A gear is wanted for the middle of a 48:1 gearbox. It turns loosely on the gearbox's own output shaft, about 890 rpm while the shaft makes 240 the same way. Datum: shaft axis, z upward.

Neighbours:
- Shaft: acetal, greased at assembly, 5.59 mm at z = −1.2, thickening evenly to 5.72 at z = 4.9, ±0.04. It is put in from above.
- Fixed face at z = −1.3; output gear from z = 5.0.
- Input: nylon pinion, 9 teeth, module 0.5, 20°, shift +0.2, axis 11.25 mm away, z = −2.7 to 2.9. Reduction 4.
- Output: nylon wheel, 27 teeth, no shift, on that same axis, z = 3.0 to 4.6. Reduction 1.5.
- Crown teeth turn below, with tips at z = −1.65.
- Case bosses begin 9.8 mm from the shaft's axis.

It passes 21 N mm at stall. Yearly need: 80,000.

Reductions of 4 and 1.5 give a wheel of 36 teeth and a pinion of 18. Acetal suits both nylon partners; injection moulding makes both gears in one piece. The shaft is acetal too, and that pair wears and squeaks when dry, so the gear runs without a bush only because the bore is greased.

The wheel has a shift of −0.2 to keep the 11.25 mm centre distance. It is 19 mm over its tips, 0.3 mm inside the bosses, and 1.8 mm thick. The pinion goes on to z = 4.9, 0.1 mm below the output gear.

The bore follows the shaft's taper with 0.15 mm of play. At the pinion's upper end 0.9 mm is left under the roots, less where the mouth is chamfered for the shaft. The tooth force there is 21 / 4.5 = 4.7 N.

The crown teeth pass 0.45 mm under the wheel's back, so a gate scar must not stand out. It lies in a well 2.2 mm across and 0.6 mm deep.

The part in CadQuery (millimetres):

```python
"""Idler gear."""

import math
import cadquery as cq

FINE_DRAFT = 0.6  # degrees, on the bore
LEAD_IN = 0.3
JOURNAL_PLAY = 0.15
MODULE, PRESSURE_ANGLE, BACKLASH, TIP_LAND = 0.5, 20, 0.1, 0.2
ADDENDUM, TIP_CLEARANCE = 1.2, 0.2  # in modules
TOOTH_LEAD_IN = 0.4  # on the end of each pinion
IDLER_WHEEL = (36, -0.2)
IDLER_PINION = (18, 0)
IDLER_Z = (-1.2, 0.6, 4.9)  # wheel, pinion, its end
IDLER_GATE_R = 5.5
GATE_WELL = (2.2, 0.6)
SHAFT_D = 5.4
SHAFT_L = 36.8
SHAFT_FLAT_L = 7.9
WHEEL_SEAT = SHAFT_L / 2 - SHAFT_FLAT_L


def slope(degrees):
    return math.tan(math.radians(degrees))


def cone(bottom_r, top_r, low, high, x=0):
    """An upright cone from low to high."""
    return cq.Workplane(obj=cq.Solid.makeCone(bottom_r, top_r, high - low, cq.Vector(x, 0, low), cq.Vector(0, 0, 1)))


def shaft_bore_d(z):
    """A running bore for the output shaft's long journal, which thickens toward its gear by the draft."""
    return SHAFT_D + JOURNAL_PLAY + 2 * (WHEEL_SEAT + z) * slope(FINE_DRAFT)


def shaft_bore(low, high):
    """The shaft enters at the high end."""
    mouth_r = shaft_bore_d(high) / 2
    lead_in = cone(mouth_r - LEAD_IN, mouth_r + LEAD_IN, high - 2 * LEAD_IN, high)
    return cone(shaft_bore_d(low) / 2, mouth_r, low, high).union(lead_in)


def half_tooth_angle(gear, radius):
    """Half the angle that an involute tooth takes up at this radius; below the base circle its flanks are radial."""
    teeth, shift = gear
    pressure = math.radians(PRESSURE_ANGLE)
    there = math.acos(min(1, MODULE * teeth / 2 * math.cos(pressure) / radius))
    thickness = MODULE * (math.pi / 2 + 2 * shift * math.tan(pressure)) - BACKLASH / 2
    return thickness / (MODULE * teeth) + math.tan(pressure) - pressure - math.tan(there) + there


def spur_outline(gear, z):
    """Involute teeth with round roots, one of them on +x, drawn at height z."""
    teeth, shift = gear
    pitch = MODULE * teeth / 2
    root, foot, tip = [pitch + MODULE * (shift + height) for height in (-ADDENDUM - TIP_CLEARANCE, -ADDENDUM, ADDENDUM)]
    while 2 * tip * half_tooth_angle(gear, tip) < TIP_LAND:
        tip -= 0.01
    start = max(foot, pitch * math.cos(math.radians(PRESSURE_ANGLE)))
    middle = 0.6 * start + 0.4 * tip

    def point(side, radius, turn=0):
        angle = turn + side * half_tooth_angle(gear, radius)
        return radius * math.cos(angle), radius * math.sin(angle)

    outline = cq.Workplane("XY", origin=(0, 0, z)).moveTo(*point(-1, foot))
    for tooth in range(teeth):
        turn = 2 * math.pi * tooth / teeth
        if start > foot:
            outline = outline.lineTo(*point(-1, start, turn))
        outline = (
            outline.threePointArc(point(-1, middle, turn), point(-1, tip, turn))
            .lineTo(*point(1, tip, turn))
            .threePointArc(point(1, middle, turn), point(1, start, turn))
        )
        if start > foot:
            outline = outline.lineTo(*point(1, foot, turn))
        outline = outline.threePointArc(
            point(0, root, turn + math.pi / teeth), point(-1, foot, turn + 2 * math.pi / teeth)
        )
    return outline.close()


def pinion_teeth(gear, low, high):
    """Teeth from low to high, chamfered at the high end, where they slide into mesh."""
    outline = spur_outline(gear, low)
    end = outline.val().BoundingBox().xmax - TOOTH_LEAD_IN
    return outline.extrude(high - low).intersect(cone(end + high - low, end, low, high))


levels = IDLER_Z
well_d, well_depth = GATE_WELL

result = (
    spur_outline(IDLER_WHEEL, levels[0])
    .extrude(levels[1] - levels[0])
    .union(pinion_teeth(IDLER_PINION, *levels[1:]))
    .cut(shaft_bore(levels[0], levels[-1]))
    .cut(cone(well_d / 2, (well_d - well_depth) / 2, levels[0], levels[0] + well_depth, x=IDLER_GATE_R))
)
```
